Sitting on a motor shaft, this part couples the shaft to a lined brake disc that must be free to slide along it.

- Shaft: 17.02 mm, with a key 5 × 5 × 10 mm, round-ended, sunk 3 mm. A shoulder in front and a circlip behind stand 11 mm apart.
- Disc: 3 mm thick, 3.5 to 6.5 mm behind the shoulder. Its hole is broached to suit this part.
- The disc is slid on blind from behind, and may lie 1 mm off centre.
- A bearing bracket with a 38 mm opening must pass over this part.
- Torque: 11.8 N m, both ways.
- Dry, with brake dust.
- 20,000 a year.

Teeth, keyway and a shaped lead-in would take several cuts on a machined hub. Pressed and sintered, they come out of one tool, and only the bore is ground, to 17 mm for a press fit.

Twelve straight-flanked teeth reach radius 18.5 mm. Over their corners the hub measures 37.2 mm and passes the 38 mm opening. Full teeth run for 8.3 mm, so the disc always rides on them. Over the last 2.7 mm they shrink to narrow points at radius 16.3 mm, which find the disc's hole when it lies aside.

The key is the most heavily loaded place: 11.8 / 0.0095 = 1,240 N on 2 × 5 mm of straight flank is 124 MPa, before the press fit takes its share. Over the keyway's corners 4.6 mm of metal remain, and 3 mm at the nose.

The model, in CadQuery:

```python
"""Brake hub."""

import math

import cadquery as cq

SLIP = 0.02
HUB_L = 11
HUB_D = 17
HUB_KEY = (5, 5, 10)
HUB_KEY_DEPTH = 3
SPLINES = 12
SPLINE_ROOT_R = 15.5
SPLINE_TIP_R = 18.5
SPLINE_HALF = (2.8, 1.7)
SPLINE_LEAD_L, SPLINE_LAND, SPLINE_NOSE = 2.7, 0.2, (14.3, 16.3, (1.3, 0.3))  # the teeth run out to points, which find a disc that lies 1 mm aside


def spline_outline(teeth=(SPLINE_ROOT_R, SPLINE_TIP_R, SPLINE_HALF)):
    """Straight-flanked teeth of the brake hub."""
    root, tip = zip(teeth[:2], teeth[2])
    tooth = (root[0], -root[1]), (tip[0], -tip[1]), tip, root
    points = []
    for k in range(SPLINES):
        a = math.radians(360 / SPLINES * k)
        points += [(x * math.cos(a) - y * math.sin(a), x * math.sin(a) + y * math.cos(a)) for x, y in tooth]
    return points


def hub_hole(d):
    """Bore with the keyway for a key DIN 6885 5 x 5."""
    keyway = cq.Workplane("XY").box(
        HUB_KEY[0] + SLIP, HUB_D / 2 - HUB_KEY_DEPTH + HUB_KEY[1] + 0.3, HUB_L, centered=(True, False, False)
    )
    return cq.Workplane("XY").circle(d / 2).extrude(HUB_L).union(keyway)


bore = HUB_D

hub = cq.Workplane("XY").polyline(spline_outline()).close().extrude(HUB_L - SPLINE_LEAD_L)

# Lead-in, from a narrow land to the pointed ends of the teeth
landed = (SPLINE_ROOT_R - SPLINE_LAND, SPLINE_TIP_R - SPLINE_LAND, [half - SPLINE_LAND for half in SPLINE_HALF])
lead_in = (
    cq.Workplane("XY", origin=(0, 0, HUB_L - SPLINE_LEAD_L))
    .polyline(spline_outline(landed))
    .close()
    .workplane(offset=SPLINE_LEAD_L)
    .polyline(spline_outline(SPLINE_NOSE))
    .close()
    .loft(ruled=True)
)

result = hub.union(lead_in).cut(hub_hole(bore))
```
